This is the upper shell of a toy drone's slide-in battery, which must hang under the drone, refuse to go in backwards and charge by USB-C once it's out. Measure from the middle of its contact end, with z 0 at the top face and y toward the other end: 0.1 mm above lies the drone's 0.8 mm belly plate, with slots whose outer edges are at x ±10.4 and inner edges at x -9 and x 8, closed at y 10.8, and two 5 x 5 mm vents at (0, 13) and (0, 27.5), and a catch drops at y 51.1. Inside go a 20x33x7 mm cell, a charge board with its top at z -7.4 (23.4 mm wide up to y 7.9, 21.4 mm from y 8.8), a USB socket of 8.94x3.26 mm at (5.8, 3.1) and a contact block of 8.2x3.8 mm at (-5.3, 3.1), which blades enter from the end, 3.2 mm deep. A lid closes it from below at z -9.1 with clips at y 13.3 and 42 on both sides, and is then welded on by ultrasound; 100,000 a year.

Hooks set the shape. Four of them, 5 mm long, reach through the slots and over the belly plate with a 1 mm gap for its 0.8 mm. Their stems are 0.9 mm thick on the left and 1.9 mm on the right, to suit slots of 1.4 and 2.4 mm. Turned round, a thick stem meets the narrow slot and stops. The first pair of hooks ends the slide at y 10.8.

The shell is injection moulded in ABS, stiff enough for 0.9 mm walls and easy to weld to a lid. A flat rim would give an ultrasonic weld nothing to start from, so a ridge 0.3 mm high and 0.6 mm wide runs along it and melts in the weld. It stops short of the corners and of the clips, to keep the melt out of their recesses. The shell measures 26 x 51 mm. A window under each hook lets the core form the lip without side cores.

Recesses in the sides hold barbs that stand out 0.55 mm for the lid's clips. Until it is welded the lid stands on the ridge, 0.3 mm low, and with the barbs' upper faces at z -3.2 the clips would miss their catch by 0.15 mm. These faces lie at z -3.5, so the clips pass them with 0.15 mm to spare. Four ribs press down on the charge board beside the USB socket, so that unplugging can't lift it. Two of them stand at y 2.6, which makes the mould's steel between them and the end wall over 1 mm thick; at y 1.8 it would be only 0.26 to 0.39 mm and would soon break. The contact opening runs out through the end wall for the blades, and fourteen small slots let heat out. In flight the belly plate covers all but about 21 of their 67 mm². The outer rows lie at x ±1.7 to meet its vents; at x ±3 they would miss them and leave only about 6 mm² open. The webs between the rows are 0.6 mm wide.

The model, in build123d:

```python
"""Battery case."""

from build123d import *

DRAFT = 1
SHUT_DRAFT = 3  # of the faces round an opening, where one half of the mould shuts on the other
FRAME_WALL = 0.8
PACK_W, PACK_L, PACK_H = 26, 51, 10.2
PACK_CORNER, PACK_END_EDGE = 1, 0.6
PACK_WALL = 0.9
LID_T = 1.1
PACK_RIM = LID_T - PACK_H
PACK_PLAY = 0.2
RIDGE_W, RIDGE_H = 0.6, 0.3  # energy director on the rim, which melts in the ultrasonic weld
RIDGE_Y = ((1, 9.5), (17.1, 38.2), (45.8, 50))  # its pieces along each side, between the clips
HOOK_Y, HOOK_L = (13.3, 42), 5
HOOK_IN, HOOK_OUT = 7.2, 10.2
HOOK_STEM = {-1: 9.3, 1: 8.3}  # inner face, by side: turned round, the battery butts with a thick stem on the end of the wider rail
HOOK_GAP, HOOK_T = FRAME_WALL + 0.2, 1
HOOK_LEAD = (1.5, 0.5)  # length and height of the bevel under each lip
VENT_L, VENT_W, VENT_PITCH, VENT_APART = 4.6, 1.1, 7, 1.7  # the outer rows meet the vents in the drone's belly
VENT_Y, VENT_MIDDLE_Y, VENT_COUNT = 12.9, 17.5, 5
RECESS_L, RECESS_DEPTH = 6.5, 1.2
CLIP_CATCH = -3.5  # low enough for the clips to catch while the lid stands on the weld ridge
CLIP_BARB = 0.55
CLIP_WINDOW = 3  # at the catch; the window widens toward the lid
CLIP_BARB_W, CLIP_BARB_LAND, CLIP_BARB_L = CLIP_WINDOW - 0.4, 0.6, 3
USB_X, PORT_Y = 5.8, 3.1
USB_OPENING = (10.6, 4.2)
BLOCK_X = -5.3
BLOCK_W = 8.2
BLOCK_L = 3.8
BLOCK_SLOT = 3.6
PCB_T = 0.8
CHARGER_Z = -8.2
PACK_RIB_T, PACK_RIB_Y, PACK_RIB_IN = 1, (2.6, 7.2), 10.9  # they pinch the board on both sides of the USB socket


def block(w, l, z0, z1, at=(0, 0), corner=0, draft=DRAFT):
    """A box that is w x l at z0 and narrows toward z1."""
    with BuildPart() as solid:
        with BuildSketch(Plane((*at, z0), x_dir=(1, 0, 0), z_dir=(0, 0, z1 - z0))):
            RectangleRounded(w, l, corner) if corner else Rectangle(w, l)
        extrude(amount=abs(z1 - z0), taper=draft)
    return solid.part


def prism(profile, width, y=0):
    """An (x, z) profile, extruded along y about its middle."""
    with BuildPart() as solid:
        with BuildSketch(Plane.XZ.offset(-y)):
            Polygon(*profile, align=None)
        extrude(amount=width / 2, both=True)
    return solid.part


def lengthwise(profile, width, x=0):
    """A (y, z) profile, extruded along x about its middle."""
    with BuildPart() as solid:
        with BuildSketch(Plane.YZ.offset(x)):
            Polygon(*profile, align=None)
        extrude(amount=width / 2, both=True)
    return solid.part


def pack_block(z1, inset=0):
    return block(PACK_W - 2 * inset, PACK_L - 2 * inset, PACK_RIM, z1, at=(0, PACK_L / 2), corner=max(PACK_CORNER - inset, 0.4), draft=0.6)


def clip_places():
    """The four clips of the lid, on the case's side faces, +x pointing outward."""
    return [Pos(side * PACK_W / 2, y) * Rot(0, 0, 90 - 90 * side) for side in (-1, 1) for y in HOOK_Y]


def pack_room():
    with BuildPart() as room:
        add(pack_block(-PACK_WALL, PACK_WALL))
        for place in clip_places():
            add(place * block(2 * (RECESS_DEPTH + PACK_WALL), RECESS_L + 2 * PACK_WALL, PACK_RIM, 0, draft=-0.6), mode=Mode.SUBTRACT)
    return room.part


def vents():
    outer = [(x, VENT_Y + k * VENT_PITCH) for x in (-VENT_APART, VENT_APART) for k in range(VENT_COUNT)]
    return outer + [(0, VENT_MIDDLE_Y + k * VENT_PITCH) for k in range(VENT_COUNT - 1)]


def hook_window(side, y):
    return block(HOOK_STEM[side] - HOOK_IN + 0.3, HOOK_L + 0.4, -PACK_WALL, 0, at=(side * (HOOK_STEM[side] + HOOK_IN - 0.3) / 2, y), draft=0)


def hook_lead(side, y):
    """The bevel under the leading end of a lip."""
    (run, rise), start = HOOK_LEAD, y - HOOK_L / 2
    return lengthwise([(start, HOOK_GAP), (start + run, HOOK_GAP), (start, HOOK_GAP + rise)], HOOK_STEM[side] - HOOK_IN, side * (HOOK_STEM[side] + HOOK_IN) / 2)


def hook(side, y):
    top, stem = HOOK_GAP + HOOK_T, HOOK_STEM[side]
    section = [(stem, 0), (HOOK_OUT, 0), (HOOK_OUT, top - 0.3), (HOOK_OUT - 0.3, top), (HOOK_IN + 0.2, top), (HOOK_IN, top - 0.2), (HOOK_IN, HOOK_GAP), (stem, HOOK_GAP)]
    with BuildPart() as solid:
        add(prism([(side * x, z) for x, z in section], HOOK_L, y))
        add(hook_lead(side, y), mode=Mode.SUBTRACT)
    return solid.part


def under_barb():
    """The room from a barb's land down to the case's rim; it widens on the way."""
    return block(2 * CLIP_BARB, CLIP_BARB_W, CLIP_CATCH - CLIP_BARB_LAND, PACK_RIM, at=(-RECESS_DEPTH, 0), draft=-SHUT_DRAFT)


def clip_barb():
    """A square catch, a land, and a ramp whose flanks lean."""
    root, tip, land = -RECESS_DEPTH - 0.3, CLIP_BARB - RECESS_DEPTH, CLIP_CATCH - CLIP_BARB_LAND
    with BuildPart() as catch:
        add(prism([(root, land), (tip, land), (root, CLIP_CATCH - CLIP_BARB_L)], RECESS_L))
        add(under_barb(), mode=Mode.INTERSECT)
        add(block(tip - root, CLIP_BARB_W, land, CLIP_CATCH, at=((root + tip) / 2, 0), draft=0))
    return catch.part


def block_opening():
    """Round the contact block, and open at the end, where the blades come in."""
    return block(BLOCK_W + 2 * PACK_PLAY, 2 * (PORT_Y + BLOCK_L / 2 + PACK_PLAY), -BLOCK_SLOT, 0, at=(BLOCK_X, 0), draft=-0.6)


def ridge(middle):
    """The section of the weld ridge, point down on the rim."""
    return [(middle - RIDGE_W / 2, PACK_RIM), (middle + RIDGE_W / 2, PACK_RIM), (middle, PACK_RIM - RIDGE_H)]


catch, rib_l = clip_barb(), (PACK_W - PACK_WALL) / 2 - PACK_RIB_IN
with BuildPart() as case:
    add(pack_block(0))
    add(lengthwise([(0, -PACK_END_EDGE), (PACK_END_EDGE, 0), (0, 0)], PACK_W), mode=Mode.SUBTRACT)
    for place in clip_places():
        add(place * block(2 * RECESS_DEPTH, RECESS_L, PACK_RIM, 0, draft=-0.6), mode=Mode.SUBTRACT)
        add(place * catch)
    add(pack_room(), mode=Mode.SUBTRACT)
    for side in (-1, 1):
        for y in PACK_RIB_Y:
            add(block(rib_l, PACK_RIB_T + 0.1, -PACK_WALL, CHARGER_Z + PCB_T, at=(side * (PACK_RIB_IN + rib_l / 2), y), draft=0.5))
        for y in HOOK_Y:
            add(hook_window(side, y), mode=Mode.SUBTRACT)
            add(hook(side, y))
        add(lengthwise(ridge(PACK_L / 2 + side * (PACK_L - PACK_WALL) / 2), PACK_W - 2 * PACK_CORNER))
        for y0, y1 in RIDGE_Y:
            add(prism(ridge(side * (PACK_W - PACK_WALL) / 2), y1 - y0, (y0 + y1) / 2))
    with BuildSketch():
        with Locations(*vents()):
            SlotOverall(VENT_L, VENT_W, rotation=90)
        with Locations((USB_X, PORT_Y)):
            RectangleRounded(*USB_OPENING, 1.6)
    extrude(amount=-PACK_WALL, mode=Mode.SUBTRACT)
    add(block_opening(), mode=Mode.SUBTRACT)

result = case.part
```
